Please design the fan wheel that moves the air in a laboratory incubator. It draws air from the chamber in front and throws it outward into a duct 70 mm deep. Distances are from the duct's back wall, along the shaft.

The wheel sits on a stainless hub. The hub's shoulder is 12 mm from the wall, with a 20 mm body in front of it and a 14 mm spigot, 2 mm long, pointing back. A set screw in the hub, 20 mm from the wall, is turned with a key from the side.

The duct's front wall, at 70 mm, has intake slots 8 mm high in a round field about 200 mm across. ISO 13857 asks for 20 mm between such slots and anything that turns. Around the axis, a radius of 130 mm is free.

The motor turns at 1400 rpm. The air is damp, at 4 to 60 °C. Yearly need: 1000.

A wheel cut and bent from one sheet needs no blade welds, so I use 1 mm stainless 304: laser cut, six blades bent up, then balanced on its hub. It also stands the damp air.

The blades run from 45 to 92 mm radius, which nearly fills the width of the intake field. They are 26 mm high, so their tips stand 37 mm from the wall and 33 mm behind the slots, against the 20 mm required.

At 1400 rpm (147 rad/s) a 10 g blade pulls outward with 0.0097 × 147² × 0.0685 = 14 N. This acts about 13 mm above the plate and bends an arm 19 mm wide: 14 × 13 ÷ (19 × 1²/6) = 57 MPa, well below the yield of 304.

The 14.2 mm centre hole slips over the spigot, and 1 mm of spigot stands through for the weld. A key reaches the set screw between two blades.

CAD program (OpenSCAD, mm):

```openscad
// Impeller. z = 0 is the back face of its plate, 11 mm from the duct's back wall; z runs forward along the shaft.

$fn = 96;

T = 1;
BLADE_ROOT = 45;
BLADE_TIP = 92;
BLADE_H = 26;
SPIGOT_D = 14;

BLADE_Y = 6;    // outer face of the upright blade
FOOT_Y = -8;    // free edge of the blade's foot
eps = 0.01;

function arc(c, r, from, to, n = 24) =
    [for (i = [0:n]) let (a = from + (to - from) * i / n) c + r * [cos(a), sin(a)]];

// Bent sheet: a flat foot and an upright blade, reaching from start to end along x.
module folded(start, end, t = T) {
    bend = [BLADE_Y - 2 * t, 2 * t];
    translate([start, 0, 0])
        rotate([90, 0, 90])
            linear_extrude(end - start)
                polygon(concat(
                    [[FOOT_Y, 0]],
                    arc(bend, 2 * t, -90, 0),
                    [[BLADE_Y, BLADE_H], [BLADE_Y - t, BLADE_H]],
                    arc(bend, t, 0, -90),
                    [[FOOT_Y, t]]
                ));
}

module blade() {
    folded(BLADE_ROOT, BLADE_TIP);
    linear_extrude(T)
        polygon([
            [0, -22],
            [BLADE_TIP, FOOT_Y],
            [BLADE_TIP, BLADE_Y - 2 * T],
            [0, BLADE_Y - 2 * T]
        ]);
}

difference() {
    union() {
        for (i = [0:5])
            rotate([0, 0, 30 + 60 * i])
                blade();
    }
    translate([0, 0, -eps])
        cylinder(d = SPIGOT_D + 0.2, h = T + 2 * eps);
}
```
